- Ties six drone arms together from below, roofs the electronics bay and spreads the heat of six speed controllers stuck beneath.
- Datum: aircraft centre; arm 1 along +x, arms every 60°.
- Arms: M3 screws at radii 104.5 and 155 mm on each.
- Two circuit boards hang 5 mm below on M3 supports, 45 mm square patterns centred at (24, -99) and (114, -10).
- Battery guide, same supports: (±75.5, -50), (±75.5, 30), (±75.5, 110), (-61.8, -121.2), (-10.2, -121.2).
- Four rubber dampers with 6 mm necks: (-113 ±12, ±33).
- Grommets for 8 mm holes: (±146, -33), (57, -71).
- The battery's latch, 40 mm wide, catches between y = 150 and 156.
- Each arm pulls outward with up to 370 N in a hard landing.
- Room: hexagon 340 mm across flats, corners on the arms.
- One a year, outdoors.

The plate must be flat, conduct heat and carry many holes in exact places. One laser-cut sheet of 5052-H32 does all three without tooling.

1 mm is enough. If one M3 screw took an arm's whole 370 N, the bearing stress would be 370 / (3 × 1) = 123 MPa, under the sheet's yield. The blank weighs about 0.23 kg.

The outline is a hexagon 324 mm across flats. Its corners are cut off 165 mm from the centre, which leaves 10 mm outside the outer arm screws.

The sixteen supports get 4.2 mm holes for self-clinching standoffs, so nobody has to hold a nut above a closed plate. Arm screws get 3.4 mm clearance holes.

One standoff sits close to a grommet. From its centre at (136.5, -32.5) to the edge of the 8 mm hole at (146, -33) is 5.5 mm, and an M3 clinching standoff needs about 6 mm of sheet round its centre while it is pressed in, or the hole's edge bulges and the standoff grips less. The brief fixes both places, so the laser cuts that grommet hole at only 3 mm, which leaves 8 mm, and it is drilled out to 8 mm once the standoff is in. The model shows the finished hole.

The latch springs into a 43 × 7 mm slot with 0.5 mm corners. Its outer edge lies 0.3 mm beyond the catch, and 5.7 mm of sheet remains to take the drawer's pull.

The model, in build123d:

```python
"""Lower frame plate."""

import math
from build123d import *

ARMS = [60 * k for k in range(6)]
SKIN = 1
M3_CLEAR = 3.4
CLINCH_HOLE = 4.2
DECK_SCREWS = [104.5, 155]
DRAIN = (57, -71)
LOWER_APOTHEM, LOWER_CORNER = 162, 165
BOARD_HOLES = 45
POWER_AT = (24, -99)
DOSING_AT = (114, -10)
CONTROLLER_X = -113
DAMPER_AT = (12, 33)
DAMPER_NECK = 6
GROMMET_HOLE, VALVE_GROMMET, GPS_GROMMET = 8, (146, -33), (-146, -33)
BATTERY = (130, 177, 17)
BATTERY_Y = 30
DRAWER_WALL = 1.3
SNUG, PLAY = 0.2, 0.3                        # round what lies in a printed pocket, and round what slides
DRAWER_W = BATTERY[0] + 2 * (SNUG + DRAWER_WALL)
RUNNER = (2.2, 3)
RAIL_T = 2
RAIL_X = DRAWER_W / 2 + RUNNER[0] + PLAY
LATCH = (40, 2.4)
CATCH = (150, 156)
PLUG = (34, 20, 15)
PLUG_X = -36
PLUG_LEAD = 6
MODULE = (36, 34, 15)
MODULE_GAP = 4
PLUG_Y = BATTERY_Y - BATTERY[1] / 2 - PLUG_LEAD - PLUG[1]     # the battery plug's face towards the power module
MODULE_Y = PLUG_Y - MODULE_GAP - MODULE[1] / 2
POCKET_WALL = 3
EAR, EAR_Y = (9, 7), [-50, 30, 110]


def sin(a):
    return math.sin(math.radians(a))


def cos(a):
    return math.cos(math.radians(a))


def turned(angle, x, y=0, z=0):
    """A point or direction of an arm or a bay, in the aircraft's axes."""
    return (x * cos(angle) - y * sin(angle), x * sin(angle) + y * cos(angle), z)


def corners(x, y, at=(0, 0)):
    return [(at[0] + i * x, at[1] + j * y) for i in (-1, 1) for j in (-1, 1)]


def cut_hexagon(apothem, corner):
    """The outline of a hexagon whose corners, at the arms, are cut off."""
    half = (apothem - corner * cos(30)) / sin(30)
    return [turned(a, corner, y)[:2] for a in ARMS for y in (-half, half)]


BOARD_SCREWS = [p for middle in (POWER_AT, DOSING_AT) for p in corners(BOARD_HOLES / 2, BOARD_HOLES / 2, middle)]
DAMPERS = corners(*DAMPER_AT, (CONTROLLER_X, 0))
POCKET_W, POCKET_END = MODULE[0] + 2 * (PLAY + POCKET_WALL), MODULE_Y - MODULE[1] / 2 - SNUG - POCKET_WALL
GUIDE_SCREWS = [*((side * (RAIL_X + RAIL_T + EAR[0] / 2), y) for side in (-1, 1) for y in EAR_Y),
                *((PLUG_X + side * (POCKET_W + EAR[0]) / 2, POCKET_END + EAR[0] / 2) for side in (-1, 1))]

with BuildPart() as plate:
    with BuildSketch():
        Polygon(*cut_hexagon(LOWER_APOTHEM, LOWER_CORNER), align=None)
        with Locations(*[turned(a, r) for a in ARMS for r in DECK_SCREWS]):
            Circle(M3_CLEAR / 2, mode=Mode.SUBTRACT)
        with Locations(*BOARD_SCREWS, *GUIDE_SCREWS):
            Circle(CLINCH_HOLE / 2, mode=Mode.SUBTRACT)
        with Locations(*DAMPERS):
            Circle(DAMPER_NECK / 2, mode=Mode.SUBTRACT)
        with Locations(VALVE_GROMMET, GPS_GROMMET, DRAIN):   # the first is laser-cut at 3, and drilled out once the standoffs are in
            Circle(GROMMET_HOLE / 2, mode=Mode.SUBTRACT)
        with Locations((0, CATCH[1] + PLAY)):   # the drawer's catch springs into it
            RectangleRounded(LATCH[0] + 3, CATCH[1] - CATCH[0] + 1, 0.5, align=(Align.CENTER, Align.MAX), mode=Mode.SUBTRACT)
    extrude(amount=SKIN)

result = plate.part
```
